Behind the blade of a conduit shear, something must trail in the fresh slit and keep the tool straight. The slit is 5.4 mm wide in a wall of up to 6 mm, and the pipe slides along the underside of an aluminium plate, which is the datum. The plate offers an M5 thread from 1.2 to 8 mm above that face, below it a recess 7.2 mm across and 1.2 mm deep. Steering pushes sideways with up to 400 N at the middle of the wall. The user removes the part with a screwdriver for bends, and nothing else may stand below the plate. The yearly need is 2,000, in grit and weather.

Side load is the problem, since a plain M5 stud would take all the bending at its first thread. I put a collar, 7 mm across and 1.2 mm high, in the plate's recess, where it sits flush and takes the bending. Above it the thread is undercut to 3.9 mm. Even if the collar carried nothing, the far end of the undercut would see 400 N × 5.8 mm over 5.8 mm³, or 400 MPa, so I use 42CrMo4, turned from bar and blackened.

Below the plate the pin is 4.8 mm thick, with 0.3 mm of play on each side of the slit. It is 8 mm long, enough to pass a 6 mm wall. A 1 mm screwdriver slot crosses its lower end, the only end that the user can reach, and both ends are chamfered.

CAD program (CadQuery, mm):

```python
"""Guide pin."""

import cadquery as cq

GUIDE_D, GUIDE_L, GUIDE_THREAD = 4.8, 8, 7.5  # M5; the pin is unscrewed for curves
GUIDE_COLLAR, GUIDE_RELIEF = (7, 1.2), (3.9, 1.6)  # diameter, height; the sunk collar takes the bending
DRIVER_SLOT = (1, 1.2)  # width, depth

pin = (
    cq.Workplane("XY")
    .circle(5 / 2)
    .extrude(GUIDE_THREAD)
    .union(cq.Workplane("XY").circle(GUIDE_COLLAR[0] / 2).extrude(GUIDE_COLLAR[1]))
    .union(cq.Workplane("XY").circle(GUIDE_D / 2).extrude(-GUIDE_L))
    .faces("<Z or >Z")
    .edges()
    .chamfer(0.5)
)

relief = (
    cq.Workplane("XY", origin=(0, 0, GUIDE_COLLAR[1]))
    .circle(6 / 2)
    .circle(GUIDE_RELIEF[0] / 2)
    .extrude(GUIDE_RELIEF[1])
)
slot = cq.Workplane("XY", origin=(0, 0, -GUIDE_L)).box(10, *DRIVER_SLOT, centered=(True, True, False))

result = pin.cut(relief).cut(slot)
```
